A walking robot's shank has a telescopic foot. This part encloses its spring and guides the sliding piston. All positions are distances from the knee axis.

- Upper end: fits a spigot 26.96 mm in diameter, from a shoulder at 88 to 97. Four radial M2.5 threads lie at 92.5, 90° apart.
- Inside: a spring 24 mm in diameter, and a slider 26.84 mm in diameter that travels between 126 and 179 and presses sideways with about 100 N.
- An optical sensor on the piston reads the inner wall over the 40 mm stroke, from 185.5 upwards.
- Lower end: holds a plastic guide bush, 22 mm in diameter. Its flange, 25.6 mm across, spans 192 to 194, and a springy barb 22.6 mm across starts at 209. The flange also stops the piston.
- Bending from the knee: up to 28 N m.
- Dust and knocks from stones. Six a year.

The slider needs a straight, round bore, so this is a turned tube: a sawn length of aluminium 7075-T6, bored from both ends.

One 27 mm bore runs from the spigot down to 194. It gives the slider 0.08 mm a side and keeps the wall at a constant distance from the optical sensor. There it steps in to 22 mm, and the step carries the bush's flange when the piston reaches its stop. A recess of 23.2 mm from 208.9 lets the barb spring out, so the bush needs no screws.

The outside is 32 mm, which leaves a 2.5 mm wall. At the four screw holes, the weakest place near the knee, 28 N m gives about 20 MPa. Below 194 the outside tapers to a 28 mm nose. Three raised rings, 2 mm wide, circle the tube.

The part in CadQuery (millimetres):

```python
"""Spring housing."""

import cadquery as cq

LEAD = 0.4  # lead-in chamfer of bores, spigots and shaft ends
BOX = (19, 88)
SPIGOT_R = 13.5
LEG_R, NOSE_R, LEG_STEP, LEG_END, LEG_RINGS, LEG_RING = 16, 14, 194, 211, (118, 145, 172), (17.2, 2)
BUSH_R, BUSH_BARB, BARB_Z = 11, 0.3, LEG_END - 2  # the guide bush hangs on its flange, and a barb keeps it there
LEG_SCREW_Z = 92.5
LEG_SCREW_D = 2.7
NOSE_CHAMFER = 0.8
LEG_TURNED = [
    (SPIGOT_R, BOX[1] + LEAD), (SPIGOT_R + LEAD, BOX[1]), (LEG_R, BOX[1]),
    *[p for z in LEG_RINGS for p in ((LEG_R, z - 1), (LEG_RING[0], z - 1), (LEG_RING[0], z - 1 + LEG_RING[1]), (LEG_R, z - 1 + LEG_RING[1]))],
    (LEG_R, LEG_STEP), (NOSE_R, LEG_STEP + 3), (NOSE_R, LEG_END - NOSE_CHAMFER), (NOSE_R - NOSE_CHAMFER, LEG_END),
    (BUSH_R + 2 * BUSH_BARB, LEG_END), (BUSH_R + 2 * BUSH_BARB, BARB_Z - 0.1),
    (BUSH_R, BARB_Z - 0.1), (BUSH_R, LEG_STEP), (SPIGOT_R, LEG_STEP)]

tube = cq.Workplane("XZ").polyline(LEG_TURNED).close().revolve(360, (0, 0, 0), (0, 1, 0))

# each drilling crosses the tube and makes two opposite screw holes
for plane in ("XZ", "YZ"):
    tube = tube.cut(
        cq.Workplane(plane, origin=(0, 0, LEG_SCREW_Z))
        .circle(LEG_SCREW_D / 2)
        .extrude(LEG_R, both=True)
    )

result = tube
```
